This is the centre piece of a universal joint at a robot's hip or ankle, where two forks rock at right angles to each other.

- Datum: the point where both axes cross.
- Each fork's cheeks have their inner faces 11 mm from the datum, on both sides.
- Four shoulder screws, entered from outside through the cheeks, are the trunnions. Each has its head's underside 15.1 mm from the datum, then a 6 mm shoulder 7.25 long, then 5.5 mm of M4 thread and relief.
- The joint carries up to 1.13 kN, shared by the two trunnions of an axis.
- It rocks up to 40° on one axis and 20° on the other.
- A magnet in one trunnion of each axis is read by an angle sensor, and its field must not be disturbed.
- Volume: 80 a year.

Two crossing axes in a space 22 mm wide leave room for a small solid block. It is milled from 303 stainless steel, which is strong enough for M4 threads and practically non-magnetic beside the sensors' magnets.

The block is 21.4 mm across, which leaves 0.3 mm to each cheek, and 10 mm thick. Its corners are cut off to leave four 10 mm flats.

Threads alone would place the trunnions loosely. Each flat therefore has a 6 mm pilot, 2.85 mm deep, that takes the end of the shoulder. At 565 N for each trunnion, the pilot bears about 40 MPa on average between its lead-ins. The shoulder is screwed tight on the pilot's floor, which resists the bending.

The M4 holes run right through and cross in the middle, so each pair is tapped from one side and shares an axis. The screws end 2.35 mm from the centre, just clear of those that cross them.

The part in build123d (millimetres):

```python
"""Cross."""

from build123d import *

X, Y, Z = Vector(1, 0, 0), Vector(0, 1, 0), Vector(0, 0, 1)
HIGH = (Align.CENTER, Align.CENTER, Align.MAX)
lead_in = 0.3
end_play = 0.1  # along a pivot
CROSS_BUSH = (6, 8, 4, 12, 1)
fork_seat = 14
cross_half, cross_flat, cross_t = 10.7, 10, 10
pivot_d = CROSS_BUSH[0]
pivot_len = 7.25
pivot_at = fork_seat + CROSS_BUSH[4] + end_play


def frame(origin, z_dir=Z, x_dir=None):
    return Location(Plane(origin, x_dir=x_dir, z_dir=z_dir))


def holes(mouths, out, d, depth, mouth_d=0):
    """Holes from mouths on a face that looks toward out; mouth_d is that of a 90 degree countersink or lead-in."""
    with Locations(*[frame(p, out) for p in mouths]):
        Cylinder(d / 2, depth, align=HIGH, mode=Mode.SUBTRACT)
        if mouth_d:
            Cone(d / 2, mouth_d / 2, (mouth_d - d) / 2, align=HIGH, mode=Mode.SUBTRACT)


def seats(mouths, out, d, depth, both=False):
    """Reamed holes with a lead-in, at both ends if both is set."""
    holes(mouths, out, d, depth, d + 2 * lead_in)
    if both:
        holes([Vector(p) - out * depth for p in mouths], -out, d, lead_in, d + 2 * lead_in)


with BuildPart() as part:
    with BuildSketch() as outline:
        Rectangle(2 * cross_half, 2 * cross_half)
        chamfer(outline.vertices(), cross_half - cross_flat / 2)
    extrude(amount=cross_t / 2, both=True)
    for way in (X, -X, Y, -Y):
        seats([way * cross_half], way, pivot_d, cross_half - pivot_at + pivot_len)
    for way in (X, Y):
        holes([way * cross_half], way, 4, 2 * cross_half)

result = part.part
```
